Behind the lower left front of a round machine cabinet lies its electrical bay. A cover must close it, match the curve and come off only with a tool.

Angles are from the cabinet's front centre, left negative; heights are from the floor.
- Outer skin radius: 625 mm. The skin around the opening is 2 mm thick.
- Opening: 143 to 495 mm high, from -85.2° to the edge of a hinged door at 1.1°.
- Fixed strips behind both ends have their outer face at 623 mm radius. They have M5 threads at -83.73° and -0.37°, at heights of 163 and 482 mm.
- Leave a gap of at least 2 mm all round, because the surrounding bands are welded.
- Hands will hold it by its edges.
- 40 a year.

The cover has to look like part of the skin, so it is the same 2 mm thick, in DC01 sheet. It is laser cut flat with its holes, deburred, then rolled to 625 mm. Rolling needs no die, and the curve stiffens the wide sheet.

It runs from -84.8° to 0.7° and from 145.5 to 492.5 mm, about 933 by 347 mm. That leaves 2.5 mm above and below and about 4 mm at each end, enough to hide small errors in the welded bands.

Four 5.5 mm holes take M5 screws into the strips. The panel lies flat on these at 623 mm radius, so its face comes level with the skin around it. The outline is broken 0.3 mm on both faces, for hands and for paint.

The model, in OpenSCAD:

```openscad
// Lower panel.

$fn = 96;

CLEAR_5 = 5.5;
R = 625;
SKIN = 2;
EDGE_BREAK = 0.3;  // the skins' cut edges are broken, but for small holes, which take clinch nuts, screws and controls
PANEL_Z0 = 143;
PANEL_Z1 = 495;
GAP = 2.5;  // round a door or panel
STILE_A = 85;
SPLIT_A = 0.9;
JOINT_A = 0.2;  // half the gap at a hinge or panel joint
PANEL_SCREW_Z = [163, 482];
HINGE_H = 6;
HINGE_ARM = 14;
HINGE_LEAF_A = atan2(HINGE_ARM, R + HINGE_H);
ROUND_FN = 720;
eps = 0.01;

// Turns +x to angle a on the front, measured from -y.
module on_round(a) {
    rotate([0, 0, a - 90]) children();
}

// Sheet rolled to the front's curve, with its curved edges broken.
module band(a0, a1, z0, z1, t = SKIN, r = R, c = EDGE_BREAK) {
    on_round(a0)
        rotate_extrude(angle = a1 - a0, $fn = ROUND_FN)
            polygon([
                [r - t + c, z0], [r - c, z0],
                [r, z0 + c], [r, z1 - c],
                [r - c, z1], [r - t + c, z1],
                [r - t, z1 - c], [r - t, z0 + c]
            ]);
}

// Cutter for the two upright edges at a sheet's end; the sheet lies on the +y side.
module end_break(z0, z1, t = SKIN, r = R, c = EDGE_BREAK) {
    translate([0, 0, z0 - 1])
        linear_extrude(height = z1 - z0 + 2) {
            polygon([[r - c - eps, -eps], [r + eps, -eps], [r + eps, c + eps]]);
            polygon([[r - t - eps, -eps], [r - t + c + eps, -eps], [r - t - eps, c + eps]]);
        }
}

// Radial hole through the round front.
module pierce(a, z, d) {
    on_round(a)
        translate([R + 1 - 12, 0, z])
            rotate([0, 90, 0])
                cylinder(d = d, h = 12);
}

module lower_panel() {
    a0 = -STILE_A + JOINT_A;
    a1 = SPLIT_A - JOINT_A;
    z0 = PANEL_Z0 + GAP;
    z1 = PANEL_Z1 - GAP;

    difference() {
        band(a0, a1, z0, z1);

        on_round(a0) end_break(z0, z1);
        on_round(a1) mirror([0, 1, 0]) end_break(z0, z1);

        for (a = [HINGE_LEAF_A - STILE_A, SPLIT_A - HINGE_LEAF_A], z = PANEL_SCREW_Z)
            pierce(a, z, CLEAR_5);
    }
}

lower_panel();
```
